The upper of two hand levers on a network jack has to drive a wire holder forward with 100 N and lock itself to the lower lever. Its hinge line lies 8.4 mm above the cable axis, in 2.6 mm sockets 1.0 mm deep, set in faces 13.9 mm apart and entered by grooves 0.6 mm deep; from that line, the holder's two shoulders are 6.3 mm behind and 4.6 mm lower, 5.7 to 6.9 mm either side of centre, and the holder, 13.8 x 17 mm, is solid within 2.4 mm of the axis. The ears that hold the sockets rise to 10.3 mm above the axis and end 3.1 mm behind the hinge; a latch between them, 9.6 mm wide, stands about 11 mm above the axis and ends 2.0 mm behind the hinge. The lower lever offers two noses, 1.05 mm wide and 6.9 mm off centre, whose tips lie 16.15 mm behind the hinge and whose catch faces lie 4.8 mm below the axis, beside a 10.6 mm wide collar round a cable of up to 8 mm. Two ribs on the lower lever, 4.7 to 5.9 mm off centre, end 1.2 mm below the axis from 10 to 11 mm behind the hinge, and level with the axis from 12.2 to 13.3 mm behind it. It must open again for rewiring, in V-0 plastic, at 1,000,000 a year.

Locking and unlocking call for springy legs, and PC V0 can be moulded with them in one piece. The lever is a channel drawn from its back, with one slide for the eyes in the legs.

The two legs are 1.05 mm thick and 10.8 mm apart, so they pass the lower collar with 0.1 mm on each side. Each flexes over about 6.1 mm from root to nose. Riding over 0.8 mm strains it by 1.5 x 1.05 x 0.8 / 6.1² = 3.4 %. Bevelled ends help the legs over the noses. They let go at 0.9 mm and take a set beyond about 1.1 mm, so prying needs care. The noses stretch the legs most where their front faces meet the lever, and the sum leaves that corner out. Sharp, it would at least double the strain, to 7 % or so, past the 6 % at which PC yields, and the legs might crack. It has a radius of 0.5 mm, about half a leg's thickness, which adds only about a fifth, for 4.1 %. The corner just in front of it, where the side walls begin, has 0.2 mm.

Pins of 2.4 mm reach 0.9 mm into the sockets, with bevels for entry. Ribs 1.2 mm thick push on the holder's shoulders. Two more ribs, with stepped feet, stop on the lower lever at the seam. Eight low ribs on the back give the thumb a grip.

CAD program (FreeCAD, mm):

```python
"""Upper wing. Y runs rearward from the hinge line, Z up from the cable's axis."""

import FreeCAD as App
import Part
from FreeCAD import Vector
from math import radians, tan

DRAFT, WALL, PLAY, CORNER = 0.5, 1.05, 0.1, 0.4
SLOPE = tan(radians(DRAFT))
REAR_W = 13.9
PIVOT_Y, PIVOT_Z, PIVOT_D, PIVOT_GRIP = 15.6, 8.4, 2.6, 0.9
MANAGER_Y = 19.0
CAM_X = 5.7
CAM_Y = 2.9
CAM_FOOT = 2.4
WING_W, WING_H, SEAM, SIDE_T, BACK_T, BACK_START, BACK_END = 16.8, 10.5, 0.15, 1.3, 1.2, 3.7, 12.3
ROOF = WING_H - BACK_T
CHEEK, HEEL_Y, LEG_Y, LEG_LEAN, LEG_BEVEL = (-1.5, PIVOT_Z), 14.3, 15.3, 0.05, 0.55
RELIEF_TOP, LEG_ROOT, LEG_END = 1.6, 1.3, -6.1
LEG_R, RELIEF_R = 0.5, 0.2  # at the legs' roots, on the side that the noses stretch
UPPER_EDGE = [CHEEK, (-1.4, 5.7), (1.8, 3.3), (2.0, SEAM), (13.4, SEAM), (14.9, RELIEF_TOP), (LEG_Y, LEG_ROOT),
              (LEG_Y + LEG_LEAN, LEG_END + LEG_BEVEL), (LEG_Y + LEG_LEAN + LEG_BEVEL, LEG_END), (LEG_Y + WALL + LEG_LEAN, LEG_END)]
UPPER_BACK = [(LEG_Y + WALL - LEG_LEAN, 3.5), (13.1, WING_H), (-0.5, WING_H)]
UPPER_ROOM = [(11.6, ROOF), (15.0, 1.7), (15.1, LEG_END)]
GRIP_L, GRIP_W, GRIP_H, GRIP_Y, GRIP_PITCH = 4.8, 0.6, 0.2, 8.1, (6.8, 1.9)  # alike on the lower wing
SPINE_W, SPINE_END = 5.8, 13.7
SPINE_ROOM = [(10.0, ROOF), (12.9, ROOF), (14.3, 5.6), (14.4, 0), (10.0, 0)]
PRESS_X, PRESS_Y, PRESS_FOOT = CAM_X + 1.5 * PLAY, MANAGER_Y + CAM_Y - PIVOT_Y - PLAY / 2, CAM_FOOT + 2 * PLAY
RIB_T, STOP_X, STOP_Y, STOP_STEP = 1.2, 4.7, 10.0, 1.2
UPPER_STOP = [(STOP_Y, -STOP_STEP), (11.0, -STOP_STEP), (12.2, 0), (13.3, 0), (14.5, 3.6), (12.1, ROOF)]
CABLE_D, COLLAR_W, COLLAR_END = 9.0, 10.6, 17.0
TIE_W = 2.8
TIE_END = COLLAR_END + TIE_W + WALL
NOSE_X = 6.9
NOSE_Z = 4.8
EYE_W = 1.4
EYE_H = 1.7


def polygon(points):
    """A flat face with the given corners."""
    return Part.Face(Part.makePolygon([*points, points[0]]))


def prism(outline, x0, x1):
    """A side outline (y, z) drawn from x0 to x1."""
    return polygon([Vector(x0, y, z) for y, z in outline]).extrude(Vector(x1 - x0, 0, 0))


def pair(shape):
    """A feature and its mirror image."""
    return [shape, shape.mirror(Vector(0, 0, 0), Vector(1, 0, 0))]


def cross_edge(shape, y, z):
    """The edge that runs along X at a corner (y, z) of a side outline."""
    return min(shape.Edges, key=lambda e: e.CenterOfMass.distanceToPoint(Vector(0, y, z)))


def tapered(outline, width):
    """A side outline drawn to both sides, with draft: it has its width at the seam."""
    low, high = width / 2 + 2 * WING_H * SLOPE, width / 2 - 2 * WING_H * SLOPE
    section = [(-low, -2 * WING_H), (low, -2 * WING_H), (high, 2 * WING_H), (-high, 2 * WING_H)]
    return (
        polygon([Vector(x, -COLLAR_END, z) for x, z in section])
        .extrude(Vector(0, 2 * COLLAR_END, 0))
        .common(prism(outline, -width, width))
    )


def drafted_rib(x, y, length, width, foot):
    """A rib from the roof down to its foot, with draft on all four sides."""
    inset = (ROOF - foot) * SLOPE
    front = [(x, ROOF), (x + length, ROOF), (x + length - inset, foot), (x + inset, foot)]
    side = [(y, ROOF), (y + width, ROOF), (y + width - inset, foot), (y + inset, foot)]
    return (
        polygon([Vector(px, 0, pz) for px, pz in front])
        .extrude(Vector(0, 2 * COLLAR_END, 0))
        .common(prism(side, 0, WING_W))
    )


def press_rib():
    """Its front slides down a shoulder of the wire manager: 200 N on the wires takes a pinch of 57 N at the wings' rear edges, with friction."""
    return drafted_rib(PRESS_X, PRESS_Y, (WING_W - SIDE_T) / 2 - PRESS_X, RIB_T, PRESS_FOOT)


def seam_rib(foot):
    """Stops on the other wing's rib; the step in their feet keeps the shut wings from rocking."""
    rib = drafted_rib(STOP_X, STOP_Y, RIB_T, COLLAR_END, LEG_END)
    return rib.common(prism([(STOP_Y, ROOF), *foot], 0, WING_W))


def grip_rib():
    """A grip rib with round ends and a rounded top, centred on the Z axis."""
    r, z = GRIP_W / 2, WING_H - GRIP_H
    a = GRIP_L / 2 - r
    slot = [
        Part.LineSegment(Vector(-a, -r, z), Vector(a, -r, z)),
        Part.Arc(Vector(a, -r, z), Vector(a + r, 0, z), Vector(a, r, z)),
        Part.LineSegment(Vector(a, r, z), Vector(-a, r, z)),
        Part.Arc(Vector(-a, r, z), Vector(-a - r, 0, z), Vector(-a, -r, z)),
    ]
    grip = Part.Face(Part.Wire([s.toShape() for s in slot])).extrude(Vector(0, 0, 2 * GRIP_H))
    return grip.makeFillet(GRIP_H, [e for e in grip.Edges if e.CenterOfMass.z > WING_H + GRIP_H / 2])


def wing(edge, back, room, stop):
    """What both wings have: a channel with grip ribs, pivot pins, press ribs and seam ribs."""
    inside, pin_end = WING_W - 2 * SIDE_T, REAR_W / 2 - PIVOT_GRIP
    mouth = [(-BACK_START, LEG_END), (-BACK_START, WING_H), (BACK_START + 0.3, WING_H), (BACK_START, WING_H - 0.3), (BACK_START, LEG_END)]
    hollow = tapered([(0, LEG_END), (0, ROOF), *room], inside)
    corners = [
        e for e in hollow.Edges
        if e.CenterOfMass.y > PLAY and e.CenterOfMass.z > LEG_END + PLAY and abs(e.CenterOfMass.x) > WALL
    ]
    hollow = hollow.makeFillet(CORNER, corners).fuse(tapered(mouth, inside))

    # lead-in, on the side that takes no load
    lead_in = polygon([
        Vector(pin_end, -PIVOT_D / 4, 0),
        Vector(pin_end, -PIVOT_D, 0),
        Vector(pin_end + 0.8 * 0.75 * PIVOT_D, -PIVOT_D, 0),
    ]).extrude(Vector(0, 0, WING_H))
    pin = Part.makeCylinder(
        PIVOT_D / 2 - PLAY, PIVOT_GRIP + WALL / 2, Vector(pin_end, 0, PIVOT_Z), Vector(1, 0, 0)
    ).cut(lead_in)

    grip = grip_rib()
    grips = [
        grip.translated(Vector(i * GRIP_PITCH[0], GRIP_Y + j * GRIP_PITCH[1], 0))
        for i in (-0.5, 0.5)
        for j in (-1.5, -0.5, 0.5, 1.5)
    ]

    def is_rim(e):
        c = e.CenterOfMass
        return abs(c.x) > WALL and (c.z > PIVOT_Z or c.y > edge[-1][0] - PLAY and e.Length > 2)

    body = tapered(edge + back, WING_W)
    body = body.makeFillet(
        1.0, [e for e in body.Edges if abs(e.CenterOfMass.x) < WALL and e.CenterOfMass.z > PIVOT_Z + PLAY]
    )
    # the legs' roots, and the top of the relief in front of them
    body = body.makeFillet(LEG_R, [cross_edge(body, LEG_Y, LEG_ROOT)])
    body = body.makeFillet(RELIEF_R, [cross_edge(body, 14.9, RELIEF_TOP)])
    body = body.makeFillet(0.35, [e for e in body.Edges if is_rim(e)])
    return body.cut(hollow).multiFuse(pair(pin) + grips + pair(press_rib()) + pair(seam_rib(stop)))


def collar(start):
    """Half of the flange round the cable, flatted like the lower wing's half, which passes between the legs."""
    length = COLLAR_END - start
    flat = Part.makeBox(COLLAR_W, length, CABLE_D, Vector(-COLLAR_W / 2, start, SEAM))
    return Part.makeCylinder(CABLE_D / 2 + WALL, length, Vector(0, start, 0), Vector(0, 1, 0)).common(flat)


def cable_bore():
    return Part.makeCylinder(CABLE_D / 2, TIE_END - BACK_END, Vector(0, BACK_END, 0), Vector(0, 1, 0))


def catch_eyes():
    eye = Part.makeBox(EYE_W, 2 * WALL, EYE_H, Vector(NOSE_X - EYE_W / 2, LEG_Y - WALL / 2, -NOSE_Z - PLAY))
    return pair(eye.makeFillet(2 * PLAY, [e for e in eye.Edges if e.BoundBox.YLength > WALL]))


knee = UPPER_BACK[0]
spine = prism([(BACK_END, WING_H), (SPINE_END, WING_H), knee, (LEG_Y, knee[1])], -SPINE_W / 2, SPINE_W / 2)
spine = spine.makeFillet(1.2, [cross_edge(spine, SPINE_END, WING_H)])
spine = spine.makeFillet(
    CORNER, [e for e in spine.Edges if abs(e.CenterOfMass.x) > WALL and e.CenterOfMass.z > ROOF]
)

# the sloping rear wall is sunk between the side walls and a spine
recess = [(BACK_END, WING_H), (LEG_Y + WALL, UPPER_ROOM[1][1]), (LEG_Y + WALL, WING_H)]
upper = (
    wing(UPPER_EDGE, UPPER_BACK, UPPER_ROOM, UPPER_STOP)
    .cut(pair(prism(recess, SPINE_W / 2 - CORNER, WING_W / 2 - SIDE_T)))
    .fuse(spine)
    .cut(prism(SPINE_ROOM, WALL - SPINE_W / 2, SPINE_W / 2 - WALL))
    .fuse(collar(UPPER_ROOM[1][0]))
    .cut(cable_bore())
)

# two legs straddle the lower collar; their eyes take its noses
gap_w = COLLAR_W + 2 * PLAY
leg_gap = Part.makeBox(gap_w, COLLAR_END, RELIEF_TOP - LEG_END, Vector(-gap_w / 2, HEEL_Y - WALL / 2, LEG_END))
upper = upper.cut(leg_gap).cut(catch_eyes())

result = upper.removeSplitter()
Part.show(result)
```
